Please design the support that carries one side of an oven shelf. Four go in each oven, on both walls, so 8,000 a year.

The wall is 1 mm sheet with slots 4 wide and 8 high, in two columns 423 mm apart, repeated every 25 mm upward. Behind it 50 mm are free. The walls are 550 mm apart.

The shelf is 545 wide and 434 deep: a frame of 6 mm rod with 4 mm wires on top, 10 mm thick in all. Loaded, it puts 81 N on each side. The user draws it out at least 150 mm; it must then stop, stay level unheld, and not tip if its load is heavy at the front. Lifting it out on purpose must remain possible.

The support must move to another level without tools, but a shelf that catches on it mustn't lift it off. Air at 250 °C, damp.

A plain ledge would let a drawn shelf tip, so the runner is a channel. The ledge is 14 mm wide. Above it, with 14 mm between, an 8 mm flange clears the 10 mm shelf by 4 mm and holds its rear down.

A lip 10 mm long stands 3.5 mm above the ledge at the front end, from 195 to 205 mm ahead of mid-length. That is just over the centre of a 6 mm rod. The shelf's designer is asked for a 20 mm stub of 6 mm rod, welded square inside each side rod and centred 32 mm ahead of the shelf's middle. The stubs meet the lips after 160 mm, with the shelf's middle still over the runner. Without them the shelf has no stop, so runner and shelf must be made to match. Lifting the shelf 3.5 mm frees it, within the 4 mm under the flange.

A lip at mid-length could stop the back rod without any stubs, but a front-heavy load would tilt the rod up 4.2 mm there, 0.7 mm over the lip, and a further pull would bring the loaded shelf out. A higher lip would also bar lifting it out on purpose. At the front end such a tilt lifts the stubs by only 0.3 mm.

Two hooks pass through the wall, with toes that point up behind it. Their 6 mm necks can rise only 2 mm in the 8 mm slots, so the runner is rolled out, not lifted. With the lip at the front end each wall needs its own hand, 4,000 a year of each; the program builds the left one, and the right one is its mirror image. On the wrong wall the lip is at the rear and holds the shelf 22 mm out, so a swap shows.

It is 1 mm stainless steel 304, laser cut, folded and passivated. With 81 N at mid-span the channel sees about 56 MPa.

The part in CadQuery (millimetres):

```python
"""Left runner. A channel that keeps the drawn-out shelf from tipping; z = 0 is where its two hooks bear in their slots.
Their toes point up behind the wall, so it can't be lifted off: it is rolled in and out with the shelf away.
The oven's front is toward -y; the right wall's runner is the mirror image."""

import cadquery as cq

INOX = 1
SHELF_D = 434
HOOK_Y = SHELF_D / 2 - 5.5
HOOK_SLOT = 8
HOOK_NECK = 6
LEDGE = 13
SHELF_STOP_L, SHELF_STOP_H = 10, 3.5  # a lip on each runner
SHELF_STOP_Y = 195  # from mid-length forward to the lip
BEND = 2 * INOX  # outside radius of the folds; the inside radius is INOX

y, low, toe = HOOK_Y + INOX, -LEDGE - INOX, -INOX - 0.3

ledge = (
    cq.Workplane("XZ")
    .moveTo(0, -3)
    .lineTo(0, low + BEND)
    .tangentArcPoint((BEND, -BEND))
    .lineTo(14, low)
    .lineTo(14, -LEDGE)
    .lineTo(BEND, -LEDGE)
    .tangentArcPoint((-INOX, INOX))
    .lineTo(INOX, -3)
    .close()
    .extrude(y - 2 * INOX, both=True)
)

# at the front end, where a tilt hardly lifts the shelf; the shelf's stubs are lifted over it
stop = (
    cq.Workplane("XZ", origin=(0, -SHELF_STOP_Y, 0))
    .moveTo(14, low)
    .lineTo(19 - BEND, low)
    .tangentArcPoint((BEND, BEND))
    .lineTo(19, SHELF_STOP_H - LEDGE)
    .lineTo(19 - INOX, SHELF_STOP_H - LEDGE)
    .lineTo(19 - INOX, low + BEND)
    .tangentArcPoint((-INOX, -INOX))
    .lineTo(14, -LEDGE)
    .close()
    .extrude(SHELF_STOP_L)
)

flange = (
    cq.Workplane("XZ")
    .moveTo(8, 2)
    .lineTo(BEND, 2)
    .tangentArcPoint((-BEND, -BEND))
    .lineTo(0, -4)
    .lineTo(INOX, -4)
    .lineTo(INOX, 2 - BEND)
    .tangentArcPoint((INOX, INOX))
    .lineTo(8, 2 - INOX)
    .close()
    .extrude(y - 20, both=True)
)

neck = cq.Workplane("XY").box(INOX, 18 - 2 * INOX, HOOK_NECK + 4, centered=False).translate((0, y - 18, -4))

bend = (
    cq.Workplane("XY")
    .moveTo(INOX, y - 10)
    .lineTo(INOX, y - BEND)
    .tangentArcPoint((-BEND, BEND))
    .lineTo(toe, y)
    .lineTo(toe, HOOK_Y)
    .lineTo(INOX - BEND, HOOK_Y)
    .tangentArcPoint((INOX, -INOX))
    .lineTo(0, y - 10)
    .close()
    .extrude(HOOK_NECK)
)

tip = (
    cq.Workplane("XZ", origin=(0, y, 0))
    .polyline([(toe, 0), (toe, HOOK_SLOT + 3), (toe - 4, HOOK_SLOT + 3), (toe - 4, 2.5)])
    .close()
    .extrude(INOX)
)

hook = neck.union(bend).union(tip)

result = ledge.union(stop).union(flange).union(hook).union(hook.mirror("XZ"))
```
